- This part props up the contact plate inside a slotted copper cup in a vacuum interrupter, so that the soft cup is spared the closing force.
- Datum: the floor of a round recess in the cup, 20 mm across and 1 mm deep. The part is brazed there.
- The plate's flat back lies 10 mm above the datum and is brazed to the part with a 0.05 mm foil. The plate must still seat on the cup's rim.
- Room: the cup's bore, 44 mm.
- Load: 3330 N in compression, repeated at every closing.
- The cup's fingers, about 1 micro-ohm, must keep nearly all the current, because they make the arc-control field.
- High vacuum; brazed near 870 °C.
- Quantity: 100,000 a year, two per interrupter.

The part must be strong but conduct badly, and 304L stainless does both after a furnace cycle. I make it a spool. The 12 mm waist has 113 mm², so 3330 N gives 29 MPa. Its 6 mm length has about 38 micro-ohms, so only a few per cent of the current leaves the fingers.

The foot is a 19.9 mm flange, 2 mm thick, which the 20 mm recess centres with a brazing gap of 0.1 on diameter. The head is 30 mm across and also 2 mm thick, to spread the force over more of the plate than the waist could.

Overall height is 9.95 mm. The missing 0.05 is the braze foil; without that allowance the plate would stand off the cup's rim.

Every surface is round about one axis, so the part is turned from bar. The waist is open at the side for a plain grooving tool.

CAD program (build123d, mm):

```python
"""Contact support."""

from build123d import *

BRAZE_GAP = 0.1
CUP_H = 15
CUP_FLOOR = 5
FOIL_T = 0.05
SUPPORT_D, SUPPORT_HEAD, SUPPORT_WAIST, SUPPORT_FLANGE = 20, 30, 12, 2
CUP_DEPTH = CUP_H - CUP_FLOOR
SUPPORT_H = CUP_DEPTH - FOIL_T
UP = (Align.CENTER, Align.CENTER, Align.MIN)
DOWN = (Align.CENTER, Align.CENTER, Align.MAX)

with BuildPart() as support:
    Cylinder((SUPPORT_D - BRAZE_GAP) / 2, SUPPORT_FLANGE, align=UP)
    Cylinder(SUPPORT_WAIST / 2, SUPPORT_H, align=UP)
    with Locations((0, 0, SUPPORT_H)):
        Cylinder(SUPPORT_HEAD / 2, SUPPORT_FLANGE, align=DOWN)

result = support.part
```
